A table-top juicer is held by a clamp that the user tightens from below. This part is turned by hand and pushes a swivelling pad up against the table.

Datum: z = 0 at the pad's back, with the part running down toward -z.
- Jaw: threaded M8 x 1.25, 14 mm thick. Its top lies anywhere from z = 0 (clamp open) to z = -58 (closed).
- Pad: socket 6.6 mm across with its floor at z = 4. A collar closes behind whatever sits in the socket, to a 5 mm mouth at z = 0. The pad must stay on and turn freely.
- The part goes into the jaw from below, before the pad is fitted.
- Nothing may reach more than 28 mm from the axis under the table.
- Fingers give about 1.5 N·m; design load 1,500 N.
- Damp kitchen, daily handling.
- 20,000 a year.

Rod does the whole job: 8 mm 304, threaded M8, with its lower end bent into a loop as the handle. That saves a separate bar and a joint. The thread runs 72 mm down, so it fills the jaw even with the clamp closed.

The loop is 43 mm wide, so it reaches 21.5 mm from the axis. At 1.5 N·m the fingers push with about 43 N on each side, on rod centred 17.5 mm out. Its bends have a centreline radius of 8 mm, one rod diameter, which the rod takes without cracking. Left plain, the rod's cut end in the loop has a sharp edge, which can cut the fingers that turn it. So I round that edge to a 1 mm radius, while the rod is still straight and the end is easy to reach.

On the tip I turn a 6.2 mm peg and, behind it, a 4.6 mm neck, which the pad's collar closes into. The peg's end face pushes the pad. Being small, it wastes little of the hand's torque in friction. The neck is the weakest section: 1,500 / 16.6 = 90 MPa.

Dry stainless threads rub hard, so I expect only about 515 N from the fingers. This is to be tested.

The part in OpenSCAD (millimetres):

```openscad
// Clamp screw. From the pad's back.

$fn = 96;

CLAMP_THREAD = [8, 1.25];
LOOP_W = 43;
LOOP_R = 8;
LOOP_OPEN = 6;  // from the shank's line to the end of the loop
LOOP_END_R = 1;  // rounds the rod's cut end for the fingers
CLAMP_L = 73;
// from the pad's back; the peg's end face pushes the pad
PEG_D = 6.2;
PEG_Z = 4;
PEG_NECK_D = 4.6;
PEG_NECK_Z = [-0.5, 2];
PEG_EDGE = 0.3;

bar = LOOP_W - CLAMP_THREAD[0] - 2 * LOOP_R;
eps = 0.01;  // overlap of joined pieces

// A straight of the handle, from x0 to x1 at height z.
module straight(x0, x1, z) {
    translate([x0 - eps, 0, z])
        rotate([0, 90, 0])
            cylinder(d = CLAMP_THREAD[0], h = x1 - x0 + 2 * eps);
}

// A bend about [x, z], through angle a from the direction start.
module bend(x, z, start, a) {
    translate([x, 0, z])
        rotate([90, 0, 0])
            rotate([0, 0, start])
                rotate_extrude(angle = a)
                    translate([LOOP_R, 0])
                        circle(d = CLAMP_THREAD[0]);
}

// A rod that stands on its rounded end.
module rounded_rod(r, h, end_r) {
    rotate_extrude()
        polygon(concat(
            [[0, 0]],
            [for (i = [0:24])
                let (a = i * 90 / 24)
                [r - end_r + end_r * sin(a), end_r - end_r * cos(a)]],
            [[r, h], [0, h]]
        ));
}

// The shank's line, then the clamp screw's handle: each bend, and the straight after it.
module screw() {
    translate([0, 0, -CLAMP_L - eps])
        cylinder(d = CLAMP_THREAD[0], h = CLAMP_L + PEG_NECK_Z[0] + eps);

    bend(-LOOP_R, -CLAMP_L, -90, 90);
    straight(-bar / 2, -LOOP_R, -CLAMP_L - LOOP_R);

    bend(-bar / 2, -CLAMP_L - 2 * LOOP_R, 90, 180);
    straight(-bar / 2, bar / 2, -CLAMP_L - 3 * LOOP_R);

    bend(bar / 2, -CLAMP_L - 2 * LOOP_R, -90, 180);
    // the cut end in the loop
    translate([LOOP_OPEN, 0, -CLAMP_L - LOOP_R])
        rotate([0, 90, 0])
            rounded_rod(CLAMP_THREAD[0] / 2, bar / 2 - LOOP_OPEN + eps, LOOP_END_R);
}

module neck() {
    translate([0, 0, PEG_NECK_Z[0] - eps])
        cylinder(d = PEG_NECK_D, h = PEG_NECK_Z[1] - PEG_NECK_Z[0] + 2 * eps);
}

module peg() {
    translate([0, 0, PEG_NECK_Z[1]])
        rotate_extrude()
            polygon([
                [0, 0],
                [PEG_D / 2, 0],
                [PEG_D / 2, PEG_Z - PEG_NECK_Z[1] - PEG_EDGE],
                [PEG_D / 2 - PEG_EDGE, PEG_Z - PEG_NECK_Z[1]],
                [0, PEG_Z - PEG_NECK_Z[1]]
            ]);
}

union() {
    screw();
    neck();
    peg();
}
```
